- Seals and supports a valve shaft where it leaves a tanker coupler. Datum: the outer end; depths run inward.
- Housing: anodised aluminium bore, 29.96 mm, opening to 32 mm near the outer end. A circlip at depth 0 holds the gland in.
- Shaft: 19.96 mm. Its shoulder bears on the gland at depth 49.5.
- A bought bush, 20 × 23 × 15 mm, must sit close to that inner end. It carries 10.4 kN sideways, 15.4 kN peak.
- Solvent at 20 bar, 30 bar peak, reaches the inner end and must not pass inside or outside. End thrust on the circlip: 1.4 kN, 2.1 kN peak.
- The shaft must be earthed to the circlip through this piece, on the dry side.
- It has to come out for new seals. Annual need: 1,500.

An earth path through the piece means bare metal, and solvent on one side with weather on the other means stainless: 316, turned from bar and passivated. Bore, bearing seat, outside and grooves are cut in one chucking, so that the shaft runs true to its seals.

Two O-rings of 2.5 mm cord seal the shaft and two the housing. Their grooves are staggered, at depths 8 and 15 inside and 22 and 29 outside. One above the other, they would leave only 1 mm of metal; staggered, there is 2.9 mm. The squeeze is 19% on the shaft and 21% in the housing.

The bush is pressed into a 23 mm seat at the inner end, beyond the rings, close to the load.

The outside is 29.90 mm, 0.06 mm under its bore. A 2 mm head, 31.8 mm across, lies against the circlip. Thrust keeps shoulder, gland and circlip in touch, which closes the earth path.

The model, in OpenSCAD:

```openscad
/* Gland bush. Carries the near bearing and the four O-rings, in an anodised bore. Line pressure holds the shaft on its end and its head on the circlip,
whose groove is bare: that earths shaft and linkage on the dry side of the seals. */

$fn = 96;

ANODISE = 0.04;  // the hard coat's thickness; half of it grows outward, so it closes a bore by as much
SHAFT_D = 20;
FIT = 0.06;
BEARING_D = 23;
BEARING_L = 15;
GLAND_D = 30;
GLAND_L = 49.5;
GLAND_BORE = 20.2;
GLAND_HEAD = 2;
CLIP_BORE = 32;
GROOVE_W = 3.4;
GROOVE_DEEP = 2;
OUTER_RINGS = [22, 29];
INNER_RINGS = [8, 15];

GLAND_R = (GLAND_D - ANODISE - FIT) / 2;
BEARING_SEAT = GLAND_L - BEARING_L - 0.5;
GLAND_OUTSIDE = [
    [CLIP_BORE / 2 - 0.1, 0],
    [CLIP_BORE / 2 - 0.1, GLAND_HEAD],
    [GLAND_R, GLAND_HEAD],
    [GLAND_R, GLAND_L - 1],
    [GLAND_R - 0.5, GLAND_L]
];
GLAND_INSIDE = [
    [BEARING_D / 2 + 0.3, GLAND_L],
    [BEARING_D / 2, GLAND_L - 0.8],
    [BEARING_D / 2, BEARING_SEAT],
    [GLAND_BORE / 2, BEARING_SEAT],
    [GLAND_BORE / 2, 0]
];

module grooves() {
    for (z = OUTER_RINGS)
        translate([GLAND_D / 2, z])
            square([2 * GROOVE_DEEP, GROOVE_W], center = true);
    for (z = INNER_RINGS)
        translate([SHAFT_D / 2, z])
            square([2 * GROOVE_DEEP, GROOVE_W], center = true);
}

module gland() {
    rotate_extrude()
        difference() {
            polygon(concat(GLAND_OUTSIDE, GLAND_INSIDE));
            grooves();
        }
}

gland();
```
